The same plug is wanted at both ends of a wire feeder, so 900 a year. At the inlet it ends the wire's conduit. At the outlet it ends the torch cable and also feeds in 350 A and shielding gas.

Datum: a shoulder against the feeder's outside. Inwards it enters a 14 mm hole; at the outlet the first 14 mm are a brass clamp that brings the current, and the next 16 the insulating wall. Stay within 30 mm.

Outwards, a rubber sleeve for 24 mm grips the plug from 19 to 34 mm. Beyond that a copper ferrule, 16 mm inside and 18 long, crimps the cable's braid on. A liner nipple of 5.9 mm lies in the middle and ends 9 mm outside the shoulder at the outlet; a screw must hold it. Gas enters just past the nipple by an M5 fitting with an 8 mm hexagon, and flows on round the 3.2 mm liner.

Current, threads and a crimp in one small round piece point to free-cutting brass, turned from 24 mm bar. Making both ends alike costs one unused gas hole at the inlet and saves a second part.

The inner end is 14 mm less 0.04 and 27 mm long. That fills the 14 mm clamp and goes 13 mm into the wall, so the plug is held straight. A 6 mm bore takes the nipple. It leaves 125 mm² of brass, so 350 A make 2.8 A/mm².

The 24 mm body is 34 mm long and carries the two side holes. An M4 for the nipple's screw lies 5.5 mm from the shoulder, where the nipple still is. The M5 for gas lies at 13 mm: past the nipple's end at 9, and with the fitting's hexagon ending before 18, clear of the sleeve. They are a quarter turn apart, so that a key reaches the screw.

The tail is 12 mm in diameter and 20 long, for an 18 mm ferrule. A tail of 16 mm would fill the ferrule's 16 mm, so the braid would have no room between them and couldn't be crimped on. Turning it down to 12 mm gives the braid 2 mm all round, and leaves 85 mm² of brass there, or 4.1 A/mm².

The part in build123d (millimetres):

```python
"""Wire guide. z runs outwards from the inner end; the shoulder that is the brief's datum lies at z = 27."""

import math
from collections import namedtuple
from build123d import *

LEAD_IN = 0.5
FIT = 0.04
PITCH = {3: 0.5, 4: 0.7, 5: 0.8, 6: 1, 8: 1.25, 10: 1.5, 12: 1.75, 16: 2}
POINT, JIG_POINT = (math.tan(math.radians(90 - angle / 2)) / 2 for angle in (140, 118))  # length of a drill's point, in diameters
HERE = Pos(0, 0, 0)
X, Y, Z = Vector(1, 0, 0), Vector(0, 1, 0), Vector(0, 0, 1)
AXES = {"x": (Plane.YZ, X), "y": (Plane.XZ, Y), "z": (Plane.XY, Z)}
ADD = Mode.ADD
CUT = Mode.SUBTRACT


def spot(frame, *p):
    return (frame * Pos(Vector(*p))).position


def way(frame, v):
    return spot(frame, v) - frame.position


def facing(p, up, turn=0):
    """A frame at p whose z is up."""
    return Plane(Vector(p), x_dir=X if abs(up.X) < 1e-6 else Y, z_dir=up).location * Rot(0, 0, turn)


def outline(corners):
    """A sketch through corners (u, v) or (u, v, radius)."""
    points, turns, edges = [Vector(c[0], c[1]) for c in corners], [], []
    for k, (p, c) in enumerate(zip(points, corners)):
        if len(c) < 3 or not c[2]:
            turns.append((p, None, p))
            continue
        a, b = (points[k - 1] - p).normalized(), (points[(k + 1) % len(points)] - p).normalized()
        half = math.acos(a.dot(b)) / 2
        turns.append((p + a * (c[2] / math.tan(half)), p + (a + b).normalized() * (c[2] / math.sin(half) - c[2]), p + b * (c[2] / math.tan(half))))
    for (a, middle, b), (after, _, _) in zip(turns, turns[1:] + turns[:1]):
        if middle is not None:
            edges.append(Edge.make_three_point_arc(a, middle, b))
        if (after - b).length > 1e-6:
            edges.append(Edge.make_line(b, after))
    return Face(Wire(edges))


def sketch(axis, corners, level, at=HERE):
    """The outline square to an axis; its corners are (y, z), (x, z) or (x, y)."""
    plane, along = AXES[axis]
    return outline(corners).moved(at * Pos(along * level) * plane.location)


def spun(profile, at=HERE, mode=ADD, arc=360):
    """Revolves (radius, z) corners about the frame's z."""
    revolve(sketch("y", profile, 0, at), Axis(at.position, way(at, Z)), arc, mode=mode)


Cut = namedtuple("Cut", "kind up at d depth core", defaults=(0,))


def machine(cuts):
    """Takes the faces, pockets, seats and holes off the piece that is being built."""
    for c in cuts:
        r, low = c.d / 2, -c.depth
        if c.kind in ("face", "pocket"):
            extrude(c.at, c.depth, dir=-c.up, mode=CUT)
            continue
        if c.kind == "tap":
            core, end = c.d - PITCH[c.d], low - 2 * PITCH[c.d]
            side = [(r, 0), (r, low), (core / 2, low), (core / 2, end), (0, end - POINT * core)]
        elif c.kind == "ream":
            side = [(r, 0), (r, low), (r - 0.03, low), (r - 0.03, low - 1), (0, low - 1 - POINT * (c.d - 0.2))]
        elif c.kind == "seat":
            side = [(r + LEAD_IN, 0), (r, -LEAD_IN), (r, low), (0, low)]
        elif c.kind == "sink":
            side = [(r + c.depth, 0), (r, low), (0, low)]
        elif c.kind == "spigot":
            side = [(r - LEAD_IN, 0), (c.core / 2, 0), (c.core / 2, low), (r, low), (r, -LEAD_IN)]
        else:
            side = [(r, 0), (r, low), (0, low - (c.core or POINT) * c.d * (c.kind == "hole"))]
        tool = Solid.revolve(sketch("y", side if c.kind == "spigot" else [(0, 0), *side], 0), 360, Axis.Z)
        add([tool.moved(facing(p, c.up)) for p in c.at], mode=CUT)


Turned = namedtuple("Turned", "outer inner cuts", defaults=((),))
BREAK = 0.4


def contour(steps, side):
    """(radius, z) along the steps with their edges broken; side is 1 outside and -1 in a bore. A step (d0, d1, z) is a cone."""
    points, z0 = [], 0
    for k, step in enumerate(steps):
        r0, r1, z1 = step[0] / 2, step[-2] / 2, step[-1]
        starts = r0 and (k == 0 or side * (r0 - steps[k - 1][-2] / 2) > BREAK)
        ends = r1 and (k == len(steps) - 1 or side * (r1 - steps[k + 1][0] / 2) > BREAK)
        points += [(r0 - side * BREAK, z0), (r0, z0 + BREAK)] if starts else [(r0, z0)]
        points += [(r1, z1 - BREAK), (r1 - side * BREAK, z1)] if ends else [(r1, z1)]
        z0 = z1
    return list(dict.fromkeys(points))


def is_drilled(t):
    """A bore that is too narrow or too long for a boring bar."""
    return max(step[0] for step in t.inner) < max(13, t.outer[-1][-1] / 5)


GUIDE_SEAT = 27
GUIDE_TAIL = 61
GUIDE_L = 81
GUIDE_BORE = 6
LINER_TAP, GAS_TAP = Cut("tap", Y, [Vector(0, 12, 32.5)], 4, 11.5), Cut("tap", X, [Vector(12, 0, 40)], 5, 12)
GUIDE_D = 14
GUIDE_TAIL_D = 12  # leaves the braid 2 all round in the ferrule's 16
WIRE_GUIDE = Turned([(GUIDE_D - FIT, GUIDE_SEAT), (24, GUIDE_TAIL), (GUIDE_TAIL_D, GUIDE_L)], [(GUIDE_BORE, GUIDE_L)], [LINER_TAP, GAS_TAP])
t = WIRE_GUIDE

bore = [(t.inner[0][0] / 2, z) for z in (0, t.outer[-1][-1])] if is_drilled(t) else contour(t.inner, -1)
with BuildPart() as piece:
    spun(contour(t.outer, 1) + bore[::-1])
    machine(t.cuts)

result = piece.part
```
